Closes the rear of an air cylinder in a robot tool changer, sandwiched between the housing and the wrist adapter. Distances run rearward from the housing's rear face; angles run anticlockwise, seen from the housing.

1. Housing spigot: 30.98 h7, 1.2 mm high. Around it lies an O-ring of 33 mm mean diameter, which needs a flat face.
2. Lock air leaves the spigot's end at radius 13.75 mm and must get behind the piston.
3. The piston's hub, 11 mm across, must stop at 2.5 mm.
4. Adapter: recess 33 H7, 2.5 mm deep, which centres the whole changer.
5. On a 40 mm circle: four M3 screws at 45°; two M2 countersunk screws at -25° and 155°, flush at the rear; 3 mm dowels at 0° and 180°.
6. Pressure 8 bar. Wiped with alcohol.
7. Thickness between housing and adapter: 3 mm at most.

The thickness limit is the problem: the hub has to stop 2.5 mm back, and there must still be a floor behind it. I make the plate 2.5 mm thick and put the floor in the centring pilot, which is 32.98 mm across and 2 mm high. The adapter's recess swallows it. The hub's well is 13 mm across and 2.5 mm deep, which leaves 2 mm of metal.

A dish of 31 mm fits over the spigot. It is 1.6 mm deep against the spigot's 1.2 mm, so lock air crosses the 0.4 mm gap into the cylinder.

At 8 bar the air pushes on the 33 mm seal circle with 855 mm² x 0.8 MPa = 684 N. The four M3 screws carry that through the adapter, at 171 N each; the M2 screws only hold the cover on before mounting.

Stainless 303 needs no paint or plating against the wipes. The piece is turned, drilled and passivated. The pilot, rear face and rim come from one chucking, so they run true to each other. The dish is on the other side and needs a second chucking. It must be coaxial with the pilot within 0.03 mm, because the changer is centred through both.

The model, in CadQuery:

```python
"""Cover. The housing's rear face is at z = -17, and -z points rearward, to the adapter."""

import math
import cadquery as cq

EDGE = 0.2  # edge break
LEAD = 0.3  # lead-in of seats and spigots
PILOT_PLAY = 0.02  # least play of the two centring spigots, off the shaft
BODY_L = 17
NECK_D = 46
BOLT_CIRCLE, BOLT_COUNT, BOLT_ANGLE = 40, 4, 45  # four ISO 4762 M3 x 25 to the wrist adapter
BOLT_HOLE_D = 3.4
FRONT_WALL = 5
DISH_D = 31  # the cover's dish, which the body's spigot centres
SPIGOT_L = 1.2
LINE_STEP = 25
UNLOCK_ANGLE = -LINE_STEP
FLANGE_L = 1.5
FLANGE_Z = -FRONT_WALL - FLANGE_L
STROKE = 7.5
PISTON_L = 4
HUB_D, HUB_L = 11, 1.5
COVER_L = 2.5
SEAM_D, SEAM_L = 44.8, 0.4
DISH_L = SPIGOT_L + 0.4  # lock air passes over the spigot's end, and in behind the piston
WELL_D = HUB_D + 2  # takes the piston's hub
PILOT_D, PILOT_L = 33, 2  # centres the plate in a 33 H7 recess of the wrist adapter
COVER_HOLE_D, COVER_SINK_D = 2.4, 4.7
COVER_SCREW_ANGLES = [UNLOCK_ANGLE, UNLOCK_ANGLE + 180]
DOWEL_PASS_D = 3.2  # in the cover
COVER_DOWEL_ANGLE = 0
WRIST_DOWEL_ANGLE = 180
DOWEL_ANGLES = [COVER_DOWEL_ANGLE, WRIST_DOWEL_ANGLE]
COVER_Z = -BODY_L - COVER_L  # its rear face
WELL_Z = FLANGE_Z - STROKE - PISTON_L - HUB_L  # the piston's rear stop


def on_circle(r, angle):
    return (r * math.cos(math.radians(angle)), r * math.sin(math.radians(angle)))


# looks to the wrist, so angles about z count backwards on it
rear = cq.Plane(origin=(0, 0, COVER_Z), xDir=(1, 0, 0), normal=(0, 0, -1))

cover = (
    cq.Workplane("XY", origin=(0, 0, COVER_Z))
    .circle(NECK_D / 2)
    .extrude(COVER_L - SEAM_L)
    .faces("<Z")
    .edges()
    .chamfer(EDGE)
    .faces(">Z")
    .workplane()
    .circle(SEAM_D / 2)
    .extrude(SEAM_L)
    .faces("<Z")
    .workplane()
    .circle((PILOT_D - PILOT_PLAY) / 2)
    .extrude(PILOT_L)
    .faces("<Z")
    .edges()
    .chamfer(LEAD)
)

# dish and well
cover = (
    cover.faces(">Z")
    .workplane()
    .circle(DISH_D / 2)
    .cutBlind(-DISH_L)
    .faces(">Z")
    .workplane()
    .circle(WELL_D / 2)
    .cutBlind(BODY_L + WELL_Z)
    .faces(">Z")
    .edges(cq.selectors.RadiusNthSelector(0))
    .chamfer(EDGE)
)

# bolts, cover screws and dowels
cover = (
    cover.copyWorkplane(cq.Workplane(rear))
    .polarArray(BOLT_CIRCLE / 2, BOLT_ANGLE, 360, BOLT_COUNT)
    .hole(BOLT_HOLE_D)
    .pushPoints([on_circle(BOLT_CIRCLE / 2, -angle) for angle in COVER_SCREW_ANGLES])
    .cskHole(COVER_HOLE_D, COVER_SINK_D, 90)
    .pushPoints([on_circle(BOLT_CIRCLE / 2, -angle) for angle in DOWEL_ANGLES])
    .hole(DOWEL_PASS_D)
)

result = cover
```
